- Job: a swinging arm under a floor robot's base. It carries the right drive wheel ahead of its pivot and a castor behind it.
- Datum: robot's middle, x negative to the right, y aft, heights from the floor.
- Pivot: 8 mm pin along x at y 90, height 49. Bush flanges face each other at x -64 and -128.
- Axle block: 26 x 56, centred at (-115, 55), underside at height 55. Four M5 screws come down through it on 13 x 30; two 4 mm dowels, 44 apart along y.
- Castor: plate 48 x 60 at (-150, 203), top face at height 50, four M5 on 36 x 48.
- Keep clear of: the wheel brake, 70 across, from x -129 outward, centred at y 55, height 80; the tyre, 160 across, from x -148 outward; the outer pivot block, x -129 to -141, y 81 to 131, height 40 to 60.
- Base underside at height 60, open above the castor. Swing at least 3° each way, ending softly; 20 x 5 rubber feet are in stock.
- Load: 660 N at the pivot. Dusty floor. 300 a year.

The arm is a flat piece with a few accurate holes, so it is laser-cut from 12 mm 6061 plate, then drilled, pocketed and reamed, and black anodised.

The hub is 63.4 long, which leaves 0.3 of play at each bush flange. Its 8 mm bore leaves 2 mm of metal above and below. With 22 % of 660 N on the castor, 126 behind the pivot when it trails, the bending there is 18 N m, or about 17 MPa over that width.

The outer edge runs at x -127.7, just inside the brake, and bends outward only at y 137, behind the outer pivot block and the tyre. At the tail a rebate 7 deep brings the castor plate to its height. The remaining 5 mm sees about 35 MPa, and its root has a 2 mm radius.

The axle screws thread into the plate. Two pockets, 2.5 deep and 33 ahead of and behind the pivot, hold the rubber feet. Each foot stands 2.5 under the base, which allows 3.5° each way.

The part in build123d (millimetres):

```python
"""Right rocker. x and y run from the robot's middle; z 0 is the arm's underside, 43 above the floor."""

from functools import cache
from build123d import *

WIDTH = 414
WHEEL_X = 173
WHEEL_Y = 55
AXLE_SHOULDER = 45
CLAMP_L = 26
CLAMP_W = 56
CLAMP_HOLES, CLAMP_DOWELS = (13, 30), 44
FRONT_CASTOR = (84, -200)
CASTOR_H = 50
REAR_CASTOR = (150, 203)  # in the lee of the drive wheel
CASTOR_PLATE = (48, 60)
CASTOR_HOLES = (36, 48)
SWING_Z, SWING_T, SWING_R = 43, 12, 3
SWING_NOSE, SWING_NECK = [(72, 66), (72, 42), (100, 42)], (137, 142, 166)  # SWING_NECK: where the arm bends outward, on its outer edge and twice on its inner
TAIL_ROOT_R = 2
PIVOT_X, PIVOT_Y, PIVOT_D, PIVOT_HUB, PIVOT_FLOAT = (57, 135), 90, 8, 28, 0.3  # PIVOT_X: the two blocks of a rocker; PIVOT_FLOAT: at each
PIVOT_BLOCK = (12, 50, 20)
BUSH_FLANGE_T = 1
BUFFER_POCKET = (21, 2.5)
BUFFER_X = (86, 110)
BUFFER_ARM = 33
CLEAR = {3: 3.4, 4: 4.5, 5: 5.5, 6: 6.6, 8: 9}
DOWEL_D = 4
UP = (0, 0, 1)
LEFT = (1, 0, 0)
AFT = (0, 1, 0)
FORE = (0, -1, 0)
SIDES = (1, -1)


def at(x, y, z, up=UP, along=None):
    """A place whose own z points up, and whose own x along."""
    return Plane((x, y, z), x_dir=along or (AFT if up[0] else LEFT), z_dir=up).location


def grid(w, h, x=0, y=0):
    return [(x + sx * w / 2, y + sy * h / 2) for sx in SIDES for sy in SIDES]


SWING_TOP = SWING_Z + SWING_T
CLAMP_X = WHEEL_X - AXLE_SHOULDER - CLAMP_L / 2
SWING_INNER, SWING_OUTER = (x + side * (PIVOT_BLOCK[0] / 2 + BUSH_FLANGE_T + PIVOT_FLOAT) for x, side in zip(PIVOT_X, SIDES))
TAIL_INNER, TAIL_OUTER, TAIL_FROM, TAIL_TO = (middle + side * size / 2 for middle, size in zip(REAR_CASTOR, CASTOR_PLATE) for side in (-1, 1))
BUFFERS = [(x, PIVOT_Y - side * BUFFER_ARM) for x, side in zip(BUFFER_X, SIDES)]
CLAMPS = [at(side * CLAMP_X, WHEEL_Y, SWING_TOP) for side in SIDES]
CASTORS = [at(side * x, y, CASTOR_H, along=FORE) for x, y in (FRONT_CASTOR, REAR_CASTOR) for side in SIDES]
CASTOR_PLATES = CASTORS[:2] + [castor * Rot(0, 0, 90) for castor in CASTORS[2:]]


def in_plan(places, spots):
    """The x and y of each place's spots, seen from above."""
    return [tuple((place * Pos(*spot)).position)[:2] for place in places for spot in spots]


CLAMP_PINS = [(0, side * CLAMP_DOWELS / 2) for side in SIDES]
AXLE_SCREWS, AXLE_DOWELS = in_plan(CLAMPS, grid(*CLAMP_HOLES)), in_plan(CLAMPS, CLAMP_PINS)
CASTOR_SCREWS, TAIL_SCREWS = (in_plan(plates, grid(*CASTOR_HOLES)) for plates in (CASTOR_PLATES[:2], CASTOR_PLATES[2:]))


def rounded(corners, radius):
    with BuildSketch() as outline:
        with BuildLine():
            FilletPolyline(*corners, radius=radius, close=True)
        make_face()
    return outline.sketch


def rocker_outline(side):
    """The axle's seat, a hub between the two pivot blocks, and an arm that passes the tyre and ends over the rear castor."""
    nose, seat, (outer_bend, *inner_bends) = WHEEL_Y - CLAMP_W / 2, SWING_NOSE[-1][0], SWING_NECK
    corners = [(seat, nose), (SWING_OUTER, nose), (SWING_OUTER, outer_bend), (TAIL_OUTER, TAIL_FROM), (TAIL_OUTER, TAIL_TO), (TAIL_INNER, TAIL_TO), (TAIL_INNER, inner_bends[1]),
               (seat, inner_bends[0]), (SWING_INNER, PIVOT_Y + PIVOT_HUB / 2), (SWING_INNER, PIVOT_Y - PIVOT_HUB / 2), *SWING_NOSE]
    return rounded([(side * x, y) for x, y in corners[::side]], SWING_R)


def on_side(side, spots):
    return [(x, y) for x, y in spots if x * side > 0]


TAIL_ROOT = TAIL_FROM - TAIL_ROOT_R - 0.5


def rocker(side):
    with BuildPart() as arm:
        extrude(rocker_outline(side), amount=SWING_T, dir=UP)
        with BuildSketch(Plane.YZ):
            with Locations((TAIL_ROOT, CASTOR_H - SWING_Z)):
                RectangleRounded(2 * CASTOR_PLATE[1], SWING_T, TAIL_ROOT_R, align=(Align.MIN, Align.MAX))
        extrude(amount=WIDTH / 2, both=True, mode=Mode.SUBTRACT)  # the castor's rebate
        for d, spots in ((5, AXLE_SCREWS), (DOWEL_D + 0.1, AXLE_DOWELS), (CLEAR[5], TAIL_SCREWS)):  # the axle's screws go into M5
            with Locations(*on_side(side, spots)):
                Hole(d / 2)
        with Locations(*[(side * x, y, SWING_T) for x, y in BUFFERS]):
            Hole(BUFFER_POCKET[0] / 2, BUFFER_POCKET[1])
        with Locations(*[at(side * x, PIVOT_Y, SWING_T / 2, (side * way, 0, 0)) for x, way in ((SWING_INNER, -1), (SWING_OUTER, 1))]):
            CounterSinkHole(PIVOT_D / 2, PIVOT_D / 2 + 0.4, counter_sink_angle=90)
    return arm.part


@cache
def make_right_rocker():
    return rocker(-1)


result = make_right_rocker()
```
